One long side of a micro servo's black case has to show the type and keep doing so after years of handling in a dry fuselage. The flat part of that side runs from 3.0 to 20.5 mm from the cable end and from 2 to 16 mm above the underside, crossed by two flush seams at 4.5 and 13.6 mm; at the upper one the face turns by half a degree. The servo slides into an opening that leaves only 0.25 mm beside the case, and the need is 100,000 a year.

Only 0.25 mm is free beside the case, so a raised plate is out and a film of 0.1 mm is in. Polyester film keeps its size and takes print; it also follows the slight change of angle at the upper seam. I make it 17 x 13 mm, which fills the flat length almost to the rounded corners, where an edge would start to lift.

The corners have a radius of 2 mm, because a square corner is the first to peel when the servo slides into its opening. The film is self-adhesive and cut on a steel-rule die. It lies across both seams, so anyone who opens the case has to peel or cut it.

CAD program (OpenSCAD, mm):

```openscad
// Side label. Origin in the middle of its adhesive face, 11.6 from the case's cable end and 9 above the underside; Z points out of the case.

$fn = 96;

FILM = 0.1;
SIDE_LABEL = [17, 13];
SIDE_LABEL_R = 2;

module film(size, radius) {
    linear_extrude(FILM)
        offset(r = radius)
            square([size[0] - 2 * radius, size[1] - 2 * radius], center = true);
}

film(SIDE_LABEL, SIDE_LABEL_R);
```
